Under the power board of a UPS lies an earthed steel floor. Something must keep bent pins, loose solder and a sagging board from reaching it. Datum: middle of the case's front bottom edge; x right, y back, in mm.

- The board covers x = -36 to 208, y = 20 to 228, with its underside 7 above the floor. Pins stand out 1.2 below it and screw heads 2.4.
- The circuits reach 370 V either side of neutral.
- Supports of 4.2 diameter stand at (-30, 26), (-30, 124), (-30, 222), (202, 26), (202, 124), (202, 222), (76, 26), (96, 110), (86, 222), (18, 152).
- Other parts stand on the floor up to x = -37.5 at the left and y = 15 in front, from y = 234 behind, and from x = 217 at the right.
- Air reaches 50 °C. The material must not spread fire.
- Yearly need: 20,000.

A flat sheet is enough, because the board's supports already keep the distance. Flame-retardant polycarbonate film is die-cut in one stroke, holes included.

The film is 0.5 mm thick. That is stiff enough to lie flat and leaves 4.1 mm of air under the lowest screw heads.

It reaches 3 mm past the board in front, behind and at the right, so a pin bent outward at the edge still meets film. At the left only 1.5 mm is free beside the board; the film takes 1 mm of it and stays 0.5 mm off the neighbour.

The ten holes are 5 mm, 0.4 mm clear all round the supports. The sheet drops over them without force, they locate it, and little of the floor stays uncovered. Pushed hard over to the left, it still lies 0.5 - 0.4 = 0.1 mm off the neighbour. Double-sided tape, too thin to draw, sticks it to the steel. From 20 to 50 °C a loose film would grow about 0.5 mm more than the steel over the 304 mm between opposite corner supports. Holes of 4.5 mm would allow only 0.3 mm, and the film would bow up wherever the tape let go; these allow 0.8 mm. Where the tape holds it back altogether, the film is squeezed by 0.5 / 304 = 0.16%, which at a stiffness of 2,300 MPa is about 4 MPa; polycarbonate bears some 60. The corners have a radius of 3 mm.

CAD program (CadQuery, mm):

```python
"""Insulator. x and y run from the brief's datum; z = 0 is the top of the steel floor, 1 mm above that datum."""

import cadquery as cq

BOARD_XS = (-36, 208)
BOARD_YS = (20, 228)
LINER = 0.5
POSTS = [(x, y) for x in (-30, 202) for y in (26, 124, 222)] + [(76, 26), (96, 110), (86, 222), (18, 152)]

sheet = (
    cq.Workplane("XY", origin=(BOARD_XS[0] - 1, BOARD_YS[0] - 3, 0))
    .box(
        BOARD_XS[1] - BOARD_XS[0] + 4,
        BOARD_YS[1] - BOARD_YS[0] + 6,
        LINER,
        centered=False,
    )
    .edges("|Z")
    .fillet(3)
    .faces(">Z")
    .workplane(origin=(0, 0, 0))
    .pushPoints(POSTS)
    .hole(5)  # the supports are 4.2; the film outgrows the steel when warm
)

result = sheet
```
